Behind the ankle of a two-legged robot, this plate hangs from the leg and holds the foot's second pivot. Datum is the ankle axis.
- An M3 pivot screw runs through the axis. In front of the plate it clamps a bearing's inner ring through a shim 6 mm across; behind, a locknut bears on the plate. The clamp load is 80 N.
- At a height of 29.5 mm the plate meets a top plate 3 mm thick and 21 mm wide, which has side notches 4.6 mm deep and 3.25 mm wide. An M3 x 10 screw comes down through its middle.
- The ankle servo's flat lead, 3.3 x 1.1 mm with its plug on, must cross to the rear on the side facing the other leg, about 20 mm up. It slides as the foot tilts, but may not escape.
- The foot's surface lies 18.5 mm below the axis and tilts.
- 4,000 a year, for left and right legs together.

Only the lead makes this plate handed. If it is cut for the left leg and turned over for the right, one shape serves both.

It is laser-cut from 3 mm acrylic. The lead's way is a keyhole in one edge, 20.5 mm up: a 2.2 mm mouth that the flat lead enters edgewise, then a 4.2 mm hole in which it can turn and slide. The plug never has to pass. Almost 4 mm of sheet remains between the keyhole and the nut slot.

The pivot hole is drilled to a plain 3.2 mm, since the bearing does the turning and the plate is simply clamped. The locknut's chamfered face is at least 4.6 mm across, which leaves about 8.6 mm² round the hole. There, 80 N is 9 MPa, which acrylic bears.

Two 4.5 mm tabs and a captive M3 nut fix the upper edge. The lower end is rounded to 10.5 mm about the axis, so the tilting foot keeps 8 mm of clearance.

The model, in build123d:

```python
"""Rear leg plate. The left leg's plate; turned over, it is the right one's."""

from functools import cache
from build123d import *

SHEET = 3  # cast sheet; each lot is measured, and the top plate's notches follow it
LEAD_IN = 0.3
M3_HOLE = 3.2
NUT_NECK = 2.2
NUT_SLOT_DEPTH = 8
NUT_POCKET, NUT_RELIEF_R = (5.7, 2.6), 0.4
KEYHOLE_D, KEYHOLE_MOUTH, KEYHOLE_INSET = 4.2, 2.2, 3  # a keyhole in a plate's edge: a servo's flat lead goes in edgewise and stays
LEG_W = 21
LEG_TAB = 4.5
LEG_DROP = 29.5
LEG_KEYHOLE_RISE = 20.5  # over the ankle axis, in the rear leg plate's inner edge
RISING = (Align.CENTER, Align.MIN)


def pair(x, y):
    return [(-x, y), (x, y)]


@cache
def nut_slot(neck):
    """The cross slot for an M3 screw and its nut, rising from a plate's edge."""
    with BuildSketch() as slot:
        Rectangle(M3_HOLE, NUT_SLOT_DEPTH, align=RISING)
        with Locations((0, neck)):
            Rectangle(*NUT_POCKET, align=RISING)
            SlotOverall(NUT_POCKET[0] + 2 * NUT_RELIEF_R, 2 * NUT_RELIEF_R, align=RISING)  # rounds the two loaded corners
    return slot.sketch


@cache
def tenon(width):
    """A tab through one sheet, rising from a plate's edge, with a lead-in at its corners."""
    with BuildSketch() as outline:
        Rectangle(width, SHEET, align=RISING)
        chamfer(outline.vertices().group_by(Axis.Y)[-1], LEAD_IN)
    return outline.sketch


@cache
def keyhole():
    """A way for a servo's lead, rising from a plate's edge."""
    with BuildSketch() as way_in:
        Rectangle(KEYHOLE_MOUTH, KEYHOLE_INSET, align=RISING)
        with Locations((0, KEYHOLE_INSET)):
            Circle(KEYHOLE_D / 2)
    return way_in.sketch


@cache
def lug(reach, neck):
    """A round-ended plate about the ankle axis, with two tabs and a nut slot at its far edge."""
    with BuildSketch() as outline:
        Circle(LEG_W / 2)
        Rectangle(LEG_W, reach, align=RISING)
        with Locations(*pair((LEG_W - LEG_TAB) / 2, reach)):
            add(tenon(LEG_TAB))
        with Locations((0, reach)):
            add(nut_slot(neck), rotation=180, mode=Mode.SUBTRACT)
    return outline.sketch


with BuildPart() as plate:
    with BuildSketch():
        add(lug(LEG_DROP, NUT_NECK))
        with Locations((-LEG_W / 2, LEG_KEYHOLE_RISE)):
            add(keyhole(), rotation=-90, mode=Mode.SUBTRACT)
    extrude(amount=SHEET)
    with Locations((0, 0, SHEET)):  # for the pivot screw
        Hole(M3_HOLE / 2)

result = plate.part
```
